At the foot of a robot, two heavy-duty motor connectors need a box that holds them 70 mm off a steel panel and gives their wires room to turn. Yearly need: 300, one per robot.

Datum is the centre of the box's outer face. The panel behind has a window of 300 × 116 mm and four M5 threads at ±162 and ±64 mm. Spacer tubes round those screws take the clamping force.

The connectors stand upright at x = 122 and 27 mm. Each needs an opening of 35 × 112 mm and four M4 screws on 32 × 130 mm. A third, equal opening at x = −96 mm is kept for a later axis. Its cover has two M4 screws at ±66 mm.

The box holds only insulated wires and need not be sealed. It must be earthed through its fixing screws and must not rust in damp, dusty air.

The earth path runs through the screws, so the metal under their heads must stay bare and clean. Stainless steel 304 does that without paint or masking. Laser cutting makes all the openings in one pass, and four folds make the box.

I use 2 mm sheet. The spacer tubes carry the clamping force, so the walls only have to stay in shape. The face is 346 × 150 mm between the bends, and the folded box measures 354 × 158 mm outside and 70 mm deep. It covers the panel's window all round and leaves room for the M5 screws in the corners.

A 2 mm sheet is too thin for a sound M4 thread. The connector and cover screws therefore get plain 4.5 mm holes, for nuts behind. With only the cover's two holes, a later connector could not be fastened at the third opening. That opening therefore has four more 4.5 mm holes at x = −112 and −80 mm, y = ±65 mm, with nuts behind; the cover, 45 × 148 mm, hides them until then. The corners between the folds stay open, which is acceptable because no seal is asked for.

The model, in build123d:

```python
"""Junction box."""

import math
from collections import namedtuple
from build123d import *

X, Y, Z = Vector(1, 0, 0), Vector(0, 1, 0), Vector(0, 0, 1)


def frame(at, z, x=None):
    """A place whose z axis points along z."""
    z = Vector(z)
    return Plane(origin=at, z_dir=z, x_dir=x or (X if abs(z.X) < 1e-9 else Z.cross(z))).location


PITCH = {3: 0.5, 4: 0.7, 5: 0.8, 6: 1, 8: 1.25, 10: 1.5, 12: 1.75, 16: 2, 20: 2.5}
CLEAR = {3: 3.4, 4: 4.5, 5: 5.5, 6: 6.6, 8: 9, 10: 11, 12: 13.5, 16: 17.5, 20: 22}
HEAD = {3: 5.5, 4: 7, 5: 8.5, 6: 10, 8: 13, 10: 16, 12: 18, 16: 24, 20: 30}


def polar(r, angle):
    return r * math.cos(math.radians(angle)), r * math.sin(math.radians(angle))


def corners(w, h, x=0, y=0):
    return [(x + i * w / 2, y + j * h / 2) for i, j in ((-1, -1), (1, -1), (1, 1), (-1, 1))]


def point(place, *p):
    return (place * Pos(*p)).position


def way(place, v):
    return point(place, v) - place.position


def outline(points):
    """A face through corners (x, y), or (x, y, radius) where they are rounded."""
    p, stops, edges = [Vector(*q[:2]) for q in points], [], []
    for k, q in enumerate(points):
        a, b = (p[k - 1] - p[k]).normalized(), (p[(k + 1) % len(p)] - p[k]).normalized()
        if len(q) > 2 and q[2]:
            half = math.acos(a.dot(b)) / 2
            back = q[2] / math.tan(half)
            stops.append([p[k] + a * back, p[k] + (a + b).normalized() * (q[2] / math.sin(half) - q[2]), p[k] + b * back])
        else:
            stops.append([p[k]])
    for here, following in zip(stops, stops[1:] + stops[:1]):
        if len(here) == 3:
            edges.append(Edge.make_three_point_arc(*here))
        if (here[-1] - following[0]).length > 1e-6:
            edges.append(Edge.make_line(here[-1], following[0]))
    return Face(Wire(edges))


def oblong(w, h, r=0, x=0, y=0):
    return outline([(*c, r) for c in corners(w, h, x, y)])


def disc(d, x=0, y=0):
    return Pos(x, y) * Face(Wire.make_circle(d / 2))


def hull(*circles):
    """The face that a band round circles (x, y, r), given anticlockwise, encloses."""
    pairs = list(zip(circles, circles[1:] + circles[:1]))
    leave = [math.degrees(math.atan2(b[1] - a[1], b[0] - a[0]) - math.acos((a[2] - b[2]) / math.dist(a[:2], b[:2]))) for a, b in pairs]
    edges = []
    for k, (a, b) in enumerate(pairs):
        span = (leave[k] - leave[k - 1]) % 360
        arc = [Vector(*a[:2]) + polar(a[2], leave[k] - span * f) for f in (1, 0.5, 0)]
        edges += [Edge.make_three_point_arc(*arc), Edge.make_line(arc[2], Vector(*b[:2]) + polar(b[2], leave[k]))]
    return Face(Wire(edges))


def half_section(points):
    """The sketch of a round piece from corners (r, z), to be revolved about Z."""
    return Plane.XZ * outline(points)


def turned(points, at=Location()):
    return at * Rot(0, 0, 200) * Solid.revolve(half_section(points), 360, Axis.Z)


def slab(sketch, z0, z1, at=Location(), low=0, high=0):
    """A sketch extruded from z0 to z1, its lower and upper edges rounded."""
    solid = Solid.extrude(Pos(0, 0, z0) * sketch, Z * (z1 - z0))
    for radius, end in ((low, 0), (high, -1)):
        if radius:
            solid = solid.fillet(radius, solid.faces().sort_by(Axis.Z)[end].edges())
    return at * solid


def cut(*solids):
    add(list(solids), mode=Mode.SUBTRACT)


Drilled = namedtuple("Drilled", "at along d depth thread full pitch flat", defaults=(0, 0, 0, False))


def tapped(at, along, thread, full, pitch=None):
    pitch = pitch or PITCH[thread]
    return Drilled(Vector(at), Vector(along), round(thread - pitch + 0.01, 1), full + 3 * pitch, thread, full, pitch)


class Slotted(Drilled):
    """A hole drawn out 1 mm along the radius; this part has none."""


def drill(holes):
    tools = [slab(hull((-0.5, 0, h.d / 2), (0.5, 0, h.d / 2)), -0.5, h.depth, frame(h.at, h.along, (h.at.X, h.at.Y, 0))) for h in holes if isinstance(h, Slotted)]
    for h in (h for h in holes if not isinstance(h, Slotted)):
        mouth = [(h.thread / 2, -0.5), (h.thread / 2, h.full), (h.d / 2, h.full)] if h.thread else [(h.d / 2, -0.5)]
        tip = h.depth + (0 if h.flat else 0.3 * h.d)
        tools.append(turned([(0, -0.5), *mouth, (h.d / 2, h.depth), (0, tip)], frame(h.at, h.along)))
    cut(*tools)


def seen_from(place, holes):
    """Holes of a link's frame, in the frame of the piece at that place."""
    return [h._replace(at=point(place.inverse(), h.at), along=way(place.inverse(), h.along)) for h in holes]


class Screws:
    """A pattern of ISO 4762 screws, class 12.9, set with thread lock: their heads bear on the plane "on", and they pass through "grip"."""

    def __init__(self, size, length, grip, on, spots):
        self.size, self.length, self.grip, self.out = size, length, grip, way(on, Z)
        self.places = [on * Pos(*spot) for spot in spots]
        self.clear = [Drilled(p.position, -self.out, CLEAR[size], grip + 0.5) for p in self.places]
        self.taps = [tapped(point(p, 0, 0, -grip), -self.out, size, length - grip + 2 * PITCH[size]) for p in self.places]

    def sunk(self, depth):
        return [Drilled(h.at + self.out * depth, h.along, HEAD[self.size] + 2, depth, flat=True) for h in self.clear] + self.clear


PANEL_X = -480
SHEET = 3
Sheet = namedtuple("Sheet", "t plate walls holes", defaults=((), ()))
Wall = namedtuple("Wall", "a b sketch")


def pierced(sketch, screws, at):
    """A sketch with the clearance holes of a screw pattern; at is where the sketch lies."""
    return sketch - [disc(h.d, h.at.X, h.at.Y) for h in seen_from(at, screws.clear)]


def plain_wall(a, b, t, height):
    return Wall(a, b, outline([(0, 2 * t), (math.dist(a, b), 2 * t), (math.dist(a, b), height), (0, height)]))


PANEL_AT = frame((PANEL_X, 0, 0), X, Y)
JUNCTION_W, JUNCTION_H, JUNCTION_D, JUNCTION_SPOT = 346, 150, 70, (-78, 355)
JUNCTION_AT = PANEL_AT * Pos(*JUNCTION_SPOT, -JUNCTION_D)
JUNCTION_SCREWS = Screws(5, 75, JUNCTION_D, JUNCTION_AT * Rot(180, 0, 0), corners(JUNCTION_W - 22, JUNCTION_H - 22))
INLETS = [JUNCTION_AT * frame((x, 0, 0), -Z, -X) for x in (122, 27)]
INLET_SCREWS = [Screws(4, 10, 6, at * Pos(0, 0, 4), corners(32, 130)) for at in INLETS]  # size 24 B of EN 175301-801
BLANK_AT = JUNCTION_AT * frame((-96, 0, 0), -Z, -X)  # cover of the opening for a further axis's inlet
BLANK_SCREWS = Screws(4, 10, 2 + SHEET, BLANK_AT * Pos(0, 0, SHEET), [(0, -66), (0, 66)])
SPARE_SCREWS = Screws(4, 10, 6, BLANK_AT * Pos(0, 0, 4), corners(32, 130))  # for the further axis's inlet; the cover hides their holes
JUNCTION_CORNERS = corners(JUNCTION_W, JUNCTION_H)
JUNCTION_BOX = Sheet(2, pierced(outline(JUNCTION_CORNERS), JUNCTION_SCREWS, JUNCTION_AT)
                     - [oblong(35, 112, 3, point(JUNCTION_AT.inverse(), at.position).X) for at in [*INLETS, BLANK_AT]],
                     [plain_wall(JUNCTION_CORNERS[k - 1], JUNCTION_CORNERS[k], 2, JUNCTION_D) for k in (0, 2, 1, 3)],
                     seen_from(JUNCTION_AT, [h for s in [*INLET_SCREWS, BLANK_SCREWS, SPARE_SCREWS] for h in s.clear]))
s = JUNCTION_BOX

with BuildPart() as piece:
    extrude(s.plate, s.t, Z)
    for w in s.walls:
        edge = Vector(*w.b) - w.a
        out = edge.normalized().cross(Z)
        at = frame(w.a, out, edge)
        revolve(at * oblong(edge.length, s.t, 0, edge.length / 2, s.t / 2), Axis((*w.a, 2 * s.t), -edge), 90)
        extrude(at * Pos(0, 0, s.t) * w.sketch, s.t, out)
    if s.holes:
        drill(s.holes)

result = piece.part
```
